Platform of a classroom robot car, carrying everything; 200 yearly, no mould budget. Datum: underside above mid-axle; x left, y rearward, mm.
- Below, M3 screws: drive housings (±66.5, −20), (±77, 42); battery box (−64.5, 146), (−39, 51); caster (−20, 146), (25, 146).
- Their 2.4 pegs, 1.2 high: (±52, −12.9), (±71, 42), (−64.5, 141), (−36, 56).
- It closes the box: x −72.5 to −13.5, y 56 to 141, with a side bay out to x 12.5 at y 107 to 129 and a tail bay, x −60.5 to −25.5, back to y 165.
- Above: lamp bracket, M3 at (±14, −33.5), front at y −41; driver board, 3.2 holes on a 37 square round (0, 8.5); controller, 3.2 holes at (17, 121.5), (50.1, 69.5), (65.3, 120.3), (22.1, 69.5), solder joint at (65.3, 116.7).
- Radio board 16 x 37 x 1.2, front edge at (−11, 84.5), parts 2.2 high behind a plug header 2.5 high and 2.5 deep along that edge, removable without tools.
- Leads pass near (±24, 49.5).
- Tyres: |x| above 75.8, |y| below 32.5.
- 60 N at y 77; supports at y 0 and 154. Storage at 50 °C.

Nearly every neighbour wants a hole, a post or a seat at its own spot, so I print them all in one plate, underside down. PETG stands 50 °C, where PLA comes close to softening.

The plate is 146 x 212 x 3 mm and passes between the tyres. Two ears behind them reach the outer housing screws. The 60 N load gives 2,310 N mm, or 11 MPa across the 141 mm beside the latch slot.

The boards stand on 4 mm posts, clear of their solder joints; one post is notched beside the joint at y 116.7. Each board gets two screws and two locating pegs, with the nuts gripped in tapered pockets underneath.

The radio slides up ramps, under two straps with flared mouths, to a stop. A 26 mm tongue cut from the plate latches it. Its barb moves 0.8 mm about 20 mm from the root, a strain of about 0.9%, and its sloping back lets a firm pull free the board. Only the straps need print supports.

CAD program (build123d, mm):

```python
"""Deck. Origin: on the underside, above the middle of the axle. It lies with its nose toward +x, along the printer's bed."""

from build123d import *

BASE = (Align.CENTER, Align.CENTER, Align.MIN)
SIDES = (-1, 1)  # right, left
M3_CLEAR = 3.4
TRAP, TRAP_DEEP = (5.7, 5.4), 2  # hexagon pockets that the nuts are pressed into: flats at the mouth and at the floor
LEAD_IN = 0.4
MOTOR_X = 59
DECK_W, DECK_FRONT, DECK_REAR, DECK_T, DECK_R = 146, -41, 171, 3, 18
EAR_AT, EAR_R, NOSE_AT = (77, 42), 4.5, (66.5, -20)
WAY_AT, WAY = (24, 49.5), (12, 12, 3)  # two holes for the leads
POST_D, POST_H, POST_BLEND, POST_PEG, PCB_T = 6.5, 4, 1.5, 2.9, 1.6
POST_RELIEF = (2.8, 2.2)  # room (width, depth) for the controller's solder joint that lies next to a post
PILOT_D, PILOT_H, PILOT_PLAY = 2.4, 1.2, 0.4  # pegs that locate the housings and the box in the deck
HOUSING_PILOTS = [(-7, -12.9), (12, EAR_AT[1])]
BOX_Y = (56, 141)
BOX_EARS, BOX_KEY = [(-64.5, 146), (-39, 51)], 3  # the front peg stands aside, so that the box fits one way only
BOX_PILOTS = [(BOX_EARS[0][0], BOX_Y[1]), (BOX_EARS[1][0] + BOX_KEY, BOX_Y[0])]
CASTER_SCREWS = [(-20, 146), (25, 146)]  # the left screw, behind the controller
LAMP_X = 14
LAMP_SCREW_Y = -33.5
RADIO_X, RADIO_Y, RADIO, RADIO_LIFT, RADIO_CHIP = -11, 84.5, (16, 37, 1.2), 2, 2.2
RADIO_PLAY, RAIL_W, LIP_W, RADIO_STOP = 0.2, 2.2, 1.2, (8, 1.6)
FLARE, RAIL_OUT, RAIL_RAMP = (1, 2.5), 7, 3.5  # lead-ins: the straps' mouths (width, length) and the rails ahead of them
TONGUE, TONGUE_SLIT, BARB = (3.4, 26), 0.8, (7, 0.8, 0.6)  # latch under the radio (width, length) and its barb (length, height, crest)
BRIDGE_Y, BRIDGE_W, BRIDGE_H, BRIDGE_STRAP, BRIDGE_BLEND = (87, 121), 24, 7.6, 8, 1
UNO_AT = (14.5, 135.5)
UNO_SCREWS = [(13.97, 2.54), (66.04, 35.56)]
UNO_PEGS = [(15.24, 50.8), (66.04, 7.62)]
STRIPS = {"power": (27.94, 2.54, 8), "analog": (50.8, 2.54, 6), "high": (18.8, 50.8, 10), "low": (45.72, 50.8, 8)}
DRIVER_AT = (0, 8.5)
DRIVER_HOLE = 18.5
DRIVER_SCREWS = [(s * DRIVER_HOLE, s * DRIVER_HOLE) for s in SIDES]
DRIVER_PEGS = [(s * DRIVER_HOLE, -s * DRIVER_HOLE) for s in SIDES]


def on_uno(x, y):
    return UNO_AT[0] + y, UNO_AT[1] - x


def on_driver(x, y):
    return DRIVER_AT[0] + x, DRIVER_AT[1] + y


def both(x, y):
    return [(s * x, y) for s in SIDES]


BOARD_SCREWS = [on_uno(*p) for p in UNO_SCREWS] + [on_driver(*p) for p in DRIVER_SCREWS]
BOARD_PEGS = [on_uno(*p) for p in UNO_PEGS] + [on_driver(*p) for p in DRIVER_PEGS]
DECK_SCREWS = both(*EAR_AT) + BOX_EARS + CASTER_SCREWS
NOSE_SCREWS, LAMP_SCREWS = both(*NOSE_AT), both(LAMP_X, LAMP_SCREW_Y)


def across(x):
    """The plane square to the axle at x; its own x is the product's y."""
    return Plane.YZ.offset(x)


def along(y):
    """The plane square to the car's length at y, looking toward the tail."""
    return Plane(origin=(0, y, 0), x_dir=(-1, 0, 0), z_dir=(0, 1, 0))


def nut_trap():
    """A pocket that grips a lock nut and keeps it from turning. Origin: on its floor; it opens toward -z."""
    with BuildPart() as trap:
        for z, flats in zip((-TRAP_DEEP, 0), TRAP):
            with BuildSketch(Plane.XY.offset(z)):
                RegularPolygon(flats / 2, 6, major_radius=False)
        loft()
    return trap.part


def radio_tunnel(grow=0):
    """The way through a strap, with lips over the board's edges. Origin: on the deck."""
    half, edge = RADIO[0] / 2 + RADIO_PLAY + grow, RADIO_LIFT + RADIO[2] + grow
    roof = edge + RADIO_CHIP + 2 * RADIO_PLAY
    side = [(half, 0), (half, edge), (half - LIP_W, edge + LIP_W), (half - LIP_W, roof)]
    with BuildSketch() as tunnel:
        Polygon(*side, *[(-x, z) for x, z in side[::-1]], align=None)
    return tunnel.sketch


trap, tunnel, mouth = nut_trap(), radio_tunnel(), radio_tunnel(FLARE[0])
straps = (BRIDGE_Y[0], BRIDGE_Y[1] - BRIDGE_STRAP)
with BuildPart() as deck:
    with BuildSketch() as outline:
        with Locations((0, (DECK_FRONT + DECK_REAR) / 2)):
            RectangleRounded(DECK_W, DECK_REAR - DECK_FRONT, DECK_R)
        with Locations((0, EAR_AT[1])):
            SlotCenterToCenter(2 * EAR_AT[0], 2 * EAR_R)
        fillet([v for v in outline.vertices() if abs(abs(v.X) - DECK_W / 2) < 0.01 and abs(v.Y - EAR_AT[1]) < 2 * EAR_R], 3)
        with Locations(both(*WAY_AT)):
            RectangleRounded(*WAY, mode=Mode.SUBTRACT)
    extrude(amount=DECK_T)
    chamfer(deck.edges().filter_by(Plane.XY), LEAD_IN)

    # Posts for the two boards: screwed ones, and ones with a peg that locates
    with Locations([(x, y, DECK_T) for x, y in BOARD_SCREWS + BOARD_PEGS]):
        Cylinder(POST_D / 2, POST_H, align=BASE)
    fillet(deck.edges(Select.LAST).group_by(Axis.Z)[0], POST_BLEND)
    with Locations([(x, y, DECK_T + POST_H) for x, y in BOARD_PEGS]):
        Cylinder(POST_PEG / 2, PCB_T, align=BASE)
    chamfer(deck.edges().group_by(Axis.Z)[-1], 0.3)
    with Locations((*on_uno(*STRIPS["high"][:2]), DECK_T + POST_H)):
        Box(POST_D, *POST_RELIEF, align=(Align.CENTER, Align.CENTER, Align.MAX), mode=Mode.SUBTRACT)

    # Two straps over the radio, each with a flared mouth
    for y in straps:
        plane = along(y).shift_origin((RADIO_X, y, DECK_T))
        with BuildSketch(plane) as strap:
            Rectangle(BRIDGE_W, BRIDGE_H, align=(Align.CENTER, Align.MIN))
            Rectangle(2 * BRIDGE_W, DECK_T / 2, align=(Align.CENTER, Align.MAX))
            corners = strap.vertices().filter_by_position(Axis.X, -BRIDGE_W / 2, BRIDGE_W / 2).group_by(Axis.Y)
            fillet(corners[0], BRIDGE_BLEND)
            fillet(corners[1], LEAD_IN)
        extrude(amount=BRIDGE_STRAP)
        extrude(plane * tunnel, amount=BRIDGE_STRAP, mode=Mode.SUBTRACT)
        loft([plane * mouth, plane.offset(FLARE[1]) * tunnel], mode=Mode.SUBTRACT)

    # The board slides up two ramps onto its rails, and on to a stop
    start, edge = BRIDGE_Y[0] - RAIL_OUT, RADIO[0] / 2 + RADIO_PLAY
    for side in SIDES:
        with BuildSketch(across(RADIO_X + side * (edge - RAIL_W))):
            Polygon((start, DECK_T), (BRIDGE_Y[1], DECK_T), (BRIDGE_Y[1], DECK_T + RADIO_LIFT), (start + RAIL_RAMP, DECK_T + RADIO_LIFT), align=None)
        extrude(amount=side * (RAIL_W + FLARE[0]))
    with Locations((RADIO_X, RADIO_Y + RADIO[1] + RADIO_PLAY, DECK_T)):
        Box(*RADIO_STOP, RADIO_LIFT + RADIO[2], align=(Align.CENTER, Align.MIN, Align.MIN))

    # Latch: the radio presses the tongue down, and the barb springs up before its edge; its back slopes at 45 degrees, so a pull of about 8 N frees the radio
    face, seat = RADIO_Y - RADIO_PLAY, DECK_T + RADIO_LIFT
    tip, crest = face - BARB[0], seat + BARB[1]
    with BuildSketch():
        with Locations((RADIO_X, tip + TONGUE[1])):
            Rectangle(TONGUE[0] + 2 * TONGUE_SLIT, TONGUE[1] + TONGUE_SLIT, align=(Align.CENTER, Align.MAX))
            Rectangle(*TONGUE, align=(Align.CENTER, Align.MAX), mode=Mode.SUBTRACT)
    extrude(amount=DECK_T, mode=Mode.SUBTRACT)
    with BuildSketch(across(RADIO_X)):
        Polygon((tip, DECK_T), (face, DECK_T), (face, seat), (face - BARB[1], crest), (face - BARB[1] - BARB[2], crest), align=None)
    extrude(amount=TONGUE[0] / 2, both=True)

    with Locations(DECK_SCREWS + NOSE_SCREWS + LAMP_SCREWS + BOARD_SCREWS):
        Cylinder(M3_CLEAR / 2, DECK_T + POST_H, align=BASE, mode=Mode.SUBTRACT)
    with Locations([(x, y, TRAP_DEEP) for x, y in BOARD_SCREWS]):
        add(trap, mode=Mode.SUBTRACT)
    with Locations(BOX_PILOTS + [at for x, y in HOUSING_PILOTS for at in both(MOTOR_X + x, y)]):
        Cylinder((PILOT_D + PILOT_PLAY) / 2, PILOT_H + PILOT_PLAY, align=BASE, mode=Mode.SUBTRACT)
with BuildPart() as lengthwise:
    add(deck.part, rotation=(0, 0, 90))

result = lengthwise.part
```
